The end of an aircraft's fuselage carries two tail panels, a ventral fin and a pusher motor. Datum: centre of the shells' rear edge; y aft, z up, level. The fuselage's axis rises 3° aft.

- Shells: 77 mm wide, 35 up, 40 down, 1.2 thick.
- Panel roots: 33 mm to each side, z 25, rising outward at 33°. Each has a removable 9.94 mm aluminium tube, 35 long (y 86), a fixed 4 mm pin (y 156), a 10 x 5 mm floating socket (y 116), and an M3 thumb screw across the tube, 7 mm inboard.
- Fin: bonded tongue, 6 x 70 mm, centred at y 146, top at z -11.
- Motor cup: 38 mm across, 11 long, at y 288, z 11; three radial M3 screws 6 mm inside its flange.
- Leads run through to panels and motor.
- Fin foot, z -186: 94 N up, 47 N sideways. Each panel: 21 N.
- -10 to +40 °C; 50 a year.

So many seats at odd angles in one thin shell would take several glued pieces by any other way, so I print it in PA12. Only the bores for tubes and pins need accuracy; they are drilled and reamed in a jig afterwards.

The wall is 1.2 mm, and a 16 mm spigot is bonded inside the shells. Stubs shaped like the tail's section reach out to the panels.

Each tube's bore is 10 mm wide and 37 mm deep. Nylon shrinks more than aluminium: 30 K of cooling closes the fit by 0.023 mm, and 0.06 mm is there. The thumb screw bears on a seat 12 mm above the tube's axis and clamps it against the bore.

Two bulkheads, 2.4 mm thick, stand at tubes and pins. The rear one also takes the fin's side load, and has a 17 mm opening for leads; the front one leaves them room below. The motor cup slides into a 38.3 mm seat, with wells for its three screw heads.

CAD program (build123d, mm):

```python
"""Tail cone. It carries the tail stubs, the fin's socket and the firewall, which is the motor's cup.

It is drawn along the fuselage's axis: the brief's datum lies at y 630, z 0 here, and y rises 3 degrees from level.
The tails' and the fin's places are given in level axes, where that datum lies at y 629, z 11; CHINE.inverse() brings them over.
"""

import functools
import math
from build123d import *

CHINE_RISE, CHINE_Z = 3, -22  # the plane in which the two fuselage shells meet
CHINE = Pos(0, 0, CHINE_Z) * Rot(CHINE_RISE, 0, 0)
SHELL = 1.2
SKIN = 1.0
BOND = 0.15
PLAY = 0.3
FIT = 2 * BOND  # across a bonded seat
M3_CLEAR = 3.4
LEAD_IN = 0.6  # the chamfer on what is pushed home
HULL_ROWS = [(-420, 3, 2, 2, 3, 2), (-417, 11, 6, 8, 13, 8), (-408, 21, 13, 14, 26, 16), (-390, 34, 21, 22, 39, 26), (-365, 46, 32, 27, 49, 33),
             (-330, 60, 48, 33, 58, 40), (-280, 74, 72, 39, 68, 47), (-225, 83, 89, 43, 76, 53), (-135, 92, 96, 44, 87, 58), (-58, 96, 96, 43, 94, 61),
             (0, 97, 93, 42, 96, 62), (115, 98, 87, 40, 98, 62), (230, 95, 81, 38, 93, 57), (288, 90, 76, 37, 88, 53), (360, 78, 65, 34, 79, 45),
             (440, 63, 55, 31, 68, 36), (540, 48, 44, 27, 53, 28), (640, 38, 34, 25, 39, 23), (780, 31, 25, 22, 30, 21), (918, 24, 18, 19, 26, 19)]
NOSE_Y, SHELL_END, TAIL_END = HULL_ROWS[0][0], 630, HULL_ROWS[-1][0]
WEB = 2.4
TAIL_PLUG = (10, 5, 9, 9)
PLUG_GAP = 0.5
BOOT_T, BOOT_L, FLOAT = 1.5, 6, 0.6
TAIL_RISE, TAIL_ROOT = 33, (33, 36)
TAIL_SPAN, TAIL_LE, TAIL_TE, TAIL_THICK = 304, (648, 763), (850, 878), 0.09
TAIL_TUBE_D = 10
TAIL_TUBE_Y = 715
TAIL_BORE_L = 37
TAIL_PIN_HOLE = 4.05
TAIL_PIN_D = 4
TAIL_PIN_Y = 785
TAIL_PLUG_Y = 745
TAIL_LOCK_X = -7
TAIL_LOCK_SEAT = 12
SPIGOT_L = 16
FIN_ROWS = [(4, 642, 856, 17), (-175, 801, 884, 9)]  # ventral fin: z, leading edge, trailing edge, thickness
FIN_TONGUE, FIN_TONGUE_Y = (6, 70, 22), 775
WELL_D = 6.4  # round the head of an M3 screw
FIREWALL_D = 38
FIREWALL_L = 11
THRUST_Z = -4
FIREWALL_SCREW = 6
WAVE_D = {3: 7, 4: 9, 5: 10}


def facing(at, z, x=None):
    return Location(Plane(origin=at, x_dir=x, z_dir=z))


TAIL = Pos(TAIL_ROOT[0], 0, TAIL_ROOT[1]) * Rot(0, -TAIL_RISE, 0)
THRUST = Pos(0, TAIL_END, THRUST_Z) * Rot(-90, 0, 0)
FIREWALL_SCREWS = [Pos(0, 0, -FIREWALL_SCREW) * Rot(0, 0, a) * Rot(0, 90, 0) for a in (0, 180, 270)]
LOW, HIGH = (Align.CENTER, Align.CENTER, Align.MIN), (Align.CENTER, Align.CENTER, Align.MAX)


def block(x0, x1, y0, y1, z0, z1):
    return Solid.make_box(abs(x1 - x0), abs(y1 - y0), abs(z1 - z0), Plane((min(x0, x1), min(y0, y1), min(z0, z1))))


def rod(d, start, end):
    way = Vector(end) - Vector(start)
    return Solid.make_cylinder(d / 2, way.length, Plane(start, z_dir=way))


def funnel(d, mouth, inward, deep=LEAD_IN):
    """The lead-in at the mouth of a hole, run on outward."""
    return Solid.make_cone(d / 2 + 2 * deep, d / 2 - deep, 3 * deep, Plane(Vector(mouth) - Vector(inward) * deep, z_dir=inward))


def row_at(rows, at):
    """The row at that place, on curves that pass through the given rows and never overshoot them."""
    k = max([0] + [i for i in range(len(rows) - 1) if rows[i][0] <= at])
    rate = lambda i, c: (rows[i + 1][c] - rows[i][c]) / (rows[i + 1][0] - rows[i][0])

    def slope(i, c):
        p, q = rate(max(i - 1, 0), c), rate(min(i, len(rows) - 2), c)
        return 2 * p * q / (p + q) if p * q > 0 else 0

    h = rows[k + 1][0] - rows[k][0]
    t = (at - rows[k][0]) / h
    return [(1 + 2 * t) * (1 - t) ** 2 * rows[k][c] + t * (1 - t) ** 2 * h * slope(k, c) + t * t * (3 - 2 * t) * rows[k + 1][c] + t * t * (t - 1) * h * slope(k + 1, c)
            for c in range(1, len(rows[0]))]


def hull_half(y, side, inset=0.0):
    """Points (x, z) on the port half of the back (side 1) or belly (side -1), from the chine to the centre line, inset under the surface."""
    here, ahead = ((row[0], *(row[1:3] if side > 0 else row[3:])) for row in (row_at(HULL_ROWS, y), row_at(HULL_ROWS, y + 0.5)))
    wide, high, flat = (size - inset * share * math.hypot(1, (later - size) / 0.5) for size, later, share in zip(here, ahead, (1.08, 1, 0.6)))
    flat = min(flat, 0.85 * wide)
    lean = lambda share: (wide + (flat - wide) * share, high * (0.1 + 0.88 * share))
    net = [(wide, -0.1 * high), (wide, 0), lean(0), lean(0.3), lean(0.72), lean(1), (0.62 * flat, high), (0, high), (-0.62 * flat, high)]
    return [((a[0] + 4 * b[0] + c[0]) / 6, side * (a[1] + 4 * b[1] + c[1]) / 6) for a, b, c in zip(net, net[1:], net[2:])]


def stations(y0, y1):
    """Places for the fuselage's sections, closer together toward the nose."""
    places = [y0]
    while places[-1] < y1 or len(places) < 4:
        places.append(places[-1] + min(1 + 0.2 * (places[-1] - NOSE_Y), 20))
    return [y0 + (y - y0) * (y1 - y0) / (places[-1] - y0) for y in places]


@functools.cache
def hull_body(y0, y1, inset=0.0):
    """The whole fuselage between two places."""
    rings = []
    for y in stations(y0, y1):
        half = hull_half(y, 1, inset)[::-1] + hull_half(y, -1, inset)[1:]
        points = [Vector(x, y, z) for x, z in half] + [Vector(-x, y, z) for x, z in half[-2::-1]]
        way = Vector(half[1][0], 0, 0)
        rings.append(Wire([Edge.make_spline(points, [way, way], parameters=list(range(len(points))), scale=False)]))
    return Solid.make_loft(rings)


def thickness(share):
    """Half the thickness of a NACA four-digit section of thickness 1, at that share of its chord."""
    return 5 * (0.2969 * share ** 0.5 - 0.126 * share - 0.3516 * share ** 2 + 0.2843 * share ** 3 - 0.1036 * share ** 4)


def foil_half(le, te, high, edge, inset=0.0, least=0.3):
    """Points (y, z) on one face of a section, from its nose to its trailing edge, which is twice edge thick. Inset under the surface, it ends where least is left."""
    spot = lambda s: Vector(le + (te - le) * s, 2 * abs(high) * thickness(s) + edge * s)
    end = max(s / 400 for s in range(200, 401) if spot(s / 400).Y >= inset + least) if inset > 0 else 1
    start, out = max(inset - SKIN, 0) / (te - le), []
    for k in range(15):
        s = k and start + (end - start) * (k / 14) ** 2
        along = (spot(s + 1e-4) - spot(s)).normalized() if k else Vector(0, 1)
        p = spot(s) + Vector(along.Y, -along.X) * inset
        out.append((p.X, math.copysign(max(p.Y, 0.08 * min(k, 1)), high)))
    return out


def foil_points(le, te, above, below, edge, inset=0.0):
    return foil_half(le, te, above, edge, inset)[::-1] + foil_half(le, te, -below, edge, inset)[1:]


def ring(points):
    """A section's outline: one curve round its nose, and its trailing edge."""
    return Wire([Edge.make_spline(points, parameters=list(range(len(points)))), Edge.make_line(points[-1], points[0])])


def foil(x, le, te, above, below, edge=SKIN, inset=0.0):
    return ring([Vector(x, y, z) for y, z in foil_points(le, te, above, below, edge, inset)])


def tail_at(x):
    """Leading edge, trailing edge, and thickness to each side of a tail panel."""
    le, te = (a + (b - a) * x / TAIL_SPAN for a, b in (TAIL_LE, TAIL_TE))
    return le, te, (te - le) * TAIL_THICK / 2, (te - le) * TAIL_THICK / 2


def tail_body(x0, x1, inset=0.0):
    return Solid.make_loft([foil(x, *tail_at(x), inset=inset) for x in (x0, x1)], ruled=True)


def pocket(size, depth):
    """The seat of a connector: from its mating face, depth along z."""
    return block(-(size[0] + FIT) / 2, (size[0] + FIT) / 2, -(size[1] + FIT) / 2, (size[1] + FIT) / 2, -math.copysign(1, depth), depth)


def floating_seat(size, depth):
    """The seat of a socket in its boot, which stops on a shoulder; behind it the socket has room to float."""
    return [pocket([side + 2 * BOOT_T for side in size], PLUG_GAP + BOOT_L), pocket([side + 2 * FLOAT for side in size], depth)]


TAIL_PLUG_AT = facing((0, TAIL_PLUG_Y, 0), (-1, 0, 0), (0, 1, 0))
FIREWALL_SEAT = 20  # the screws' heads bear 0.5 further out than this from the thrust line

fin = CHINE.inverse() * Pos(0, FIN_TONGUE_Y, 0)
stubs = lambda *shapes: [side for port in shapes for side in (CHINE.inverse() * TAIL * port, (CHINE.inverse() * TAIL * port).mirror(Plane.YZ))]
lock = lambda d, z0, z1: rod(d, (TAIL_LOCK_X, TAIL_TUBE_Y, z0), (TAIL_LOCK_X, TAIL_TUBE_Y, z1))
wide, long, _ = FIN_TONGUE
point = Solid.make_cone(TAIL_TUBE_D / 2, 0, 0.3 * TAIL_TUBE_D, Plane((-TAIL_BORE_L, TAIL_TUBE_Y, 0), z_dir=(-1, 0, 0)))
plug_w, plug_h = (side / 2 + BOOT_T + 1.8 for side in TAIL_PLUG[:2])
along = lambda d, y, x0: rod(d, (x0, y, 0), (1, y, 0))
with BuildPart() as room:
    add(hull_body(SHELL_END + 4, TAIL_END - FIREWALL_L, SHELL))
    add(hull_body(SHELL_END - SPIGOT_L - 1, SHELL_END + 8, 2 * SHELL + BOND))
    add(block(-50, 50, TAIL_TUBE_Y - WEB / 2, TAIL_TUBE_Y + WEB / 2, -6, 50), mode=Mode.SUBTRACT)  # the leads pass under this bulkhead
    add(stubs(along(TAIL_TUBE_D + 5, TAIL_TUBE_Y, -TAIL_BORE_L - 6), along(TAIL_PIN_D + 4, TAIL_PIN_Y, -22), block(-14, 1, TAIL_PLUG_Y - plug_w, TAIL_PLUG_Y + plug_w, -plug_h, plug_h),
              lock(10, -9, 20)), mode=Mode.SUBTRACT)
    add(block(-50, 50, TAIL_PIN_Y - WEB / 2, TAIL_PIN_Y + WEB / 2, -50, 50).cut(rod(17, (0, 700, -9), (0, 850, -9))), mode=Mode.SUBTRACT)  # this one takes the fin's side load
    add(fin * block(-wide / 2 - 2, wide / 2 + 2, -long / 2 - 2, long / 2 + 2, -30, FIN_ROWS[0][0] - 4), mode=Mode.SUBTRACT)
with BuildPart() as cone:
    add(hull_body(SHELL_END + 0.05, TAIL_END))
    add(hull_body(SHELL_END - SPIGOT_L, SHELL_END + 2, SHELL + BOND))
    add(stubs(tail_body(-26, -BOND), lock(9, 0, TAIL_LOCK_SEAT)))
    add(room.part, mode=Mode.SUBTRACT)
    add(stubs(along(TAIL_TUBE_D, TAIL_TUBE_Y, -TAIL_BORE_L), point, funnel(TAIL_TUBE_D, (-BOND, TAIL_TUBE_Y, 0), (-1, 0, 0)), along(TAIL_PIN_HOLE, TAIL_PIN_Y, -24),
              *[TAIL_PLUG_AT * cut for cut in floating_seat(TAIL_PLUG, 20)], lock(M3_CLEAR, 0, TAIL_LOCK_SEAT + 3), lock(WAVE_D[3] + 2 * PLAY, TAIL_LOCK_SEAT, TAIL_LOCK_SEAT + 9)), mode=Mode.SUBTRACT)
    add(fin * block(-(wide + FIT) / 2, (wide + FIT) / 2, -(long + FIT) / 2, (long + FIT) / 2, -30, FIN_ROWS[0][0]), mode=Mode.SUBTRACT)
    with Locations(THRUST):
        Cylinder((FIREWALL_D + PLAY) / 2, FIREWALL_L + 1, align=HIGH, mode=Mode.SUBTRACT)
    with Locations(*[THRUST * place for place in FIREWALL_SCREWS]):
        Cylinder(M3_CLEAR / 2, 30, align=LOW, mode=Mode.SUBTRACT)
    with Locations(*[THRUST * place * Pos(0, 0, FIREWALL_SEAT + 0.5) for place in FIREWALL_SCREWS]):
        Cylinder(WELL_D / 2, 8, align=LOW, mode=Mode.SUBTRACT)

result = cone.part
```
